- Keeps hose water out of a ring light, where the cover's inner wall meets the heat sink. Datum: the ring's axis.
- Seat on the cover: a flat land from radius 35.3 to 37.5, with a thin standing lip on its inner side.
- Four round screw bosses, 8.2 across, interrupt the wall on radius 41.3 at 45°, 135°, 225° and 315°. They blend into it with 5 mm radii.
- In the middle of each boss a 4.6 mm collar stands up to the heat sink. An M3 screw passes through it from outside.
- Closed gap between land and heat sink: 1 mm, set by the metal.
- The joint may reach 80 °C and is opened for repair.
- Quantity: 200 a year.

The gap is fixed and small, and four bosses break the outline. A flat gasket follows that shape; an O-ring would need a groove winding round every boss.

Closed-cell silicone sponge stands the heat and needs little force. At 1.5 mm thick it is squeezed by a third in the 1 mm gap. It is cut from sheet on a laser, so the odd outline needs no tool.

The outside follows wall and bosses. The bore is 70.8 mm, 0.1 mm clear of the lip, which leaves a band 2.1 mm wide.

Water can creep down the screws, so the gasket also closes round each collar. The holes are 4.7 mm, with 1.75 mm of sponge left round them at the boss's edge. The collars take the screws' force, and the sponge only seals.

CAD program (build123d, mm):

```python
"""Inner gasket."""

import math
from build123d import *

GASKET_T = 1.5
GASKET_PLAY = 0.1
RING_BORE = 69
WALL = 3
LAND = 2.2
ROOM_R = 5
BOSS_D = 8.2
COLLAR_D = 4.6
COVER_SCREW_R, COVER_SCREW_TURN = 41.3, 45


def ring_of(radius, count, turn=0):
    angles = [math.radians(turn + 360 * k / count) for k in range(count)]
    return [(radius * math.cos(a), radius * math.sin(a)) for a in angles]


COVER_SCREWS = ring_of(COVER_SCREW_R, 4, COVER_SCREW_TURN)


def hub_plan(grow=0):
    """The cover's inner wall with its four screw bosses."""
    with BuildSketch() as plan:
        Circle(RING_BORE / 2 + WALL + grow)
        with Locations(*COVER_SCREWS):
            Circle(BOSS_D / 2 + grow)
        fillet([v for v in plan.vertices() if abs(math.hypot(v.X, v.Y) - RING_BORE / 2 - WALL - grow) < 0.01 and abs(v.Y) > 1], ROOM_R - grow)
    return plan.sketch


with BuildPart() as gasket:
    extrude(hub_plan(), GASKET_T)
    Hole(RING_BORE / 2 + WALL - LAND + GASKET_PLAY)
    with Locations(*COVER_SCREWS):
        Hole((COLLAR_D + GASKET_PLAY) / 2)

result = gasket.part
```
